A split metal band holds a lens in a hand magnifier, and a small screw pulls the split together. This part stands beside the split and takes the screw's head. 400 a year.

- The band is 40 mm outside and 3.5 mm wide. Another frame slides past its face, so nothing may stand out beyond that width. The band can be hollowed slightly to seat the part.
- The screw is No. 1-72, 1.85 mm over the thread, 7.9 mm long under a 3 mm head. It must pass freely here.
- Beyond this part come a 1.5 mm gap and a threaded barrel 3 mm long, and the screw should fill that thread.
- It carries the screw's clamping force, and is fixed to the band for good.
- It shows, so it should match polished silver.

The screw decides the length. Of its 7.9 mm, the gap takes 1.5 and the thread 3, which leaves 3.4 mm at most. I make the tube 3 mm long, so the screw fills the thread and stands out 0.4 mm.

The outside is 3 mm, the same as the screw's head, and that stays inside the 3.5 mm band. The bore is 1.95 mm, 0.1 mm over the thread, which leaves a wall of about 0.5 mm.

It is silver-soldered on the band. The torch softens nickel silver, but this piece only takes the push of the screw's head and passes it to the band through the solder, so that does no harm, and the metal turns well and takes silver plate. Rod is turned, drilled and parted off, with the outer edges broken by 0.1 mm.

The model, in CadQuery:

```python
"""Plain closing tube."""

import cadquery as cq

CLEAR_D = 1.95
EDGE = 0.1  # broken edges
CLOSER_D, CLOSER_L = 3, 3  # closing tubes
d = CLOSER_D
bore = CLEAR_D
length = CLOSER_L

tube = (
    cq.Workplane("XY")
    .circle(d / 2)
    .extrude(length)
    .edges("%CIRCLE")
    .chamfer(EDGE)
    .faces(">Z")
    .workplane()
    .hole(bore)
)

result = tube
```
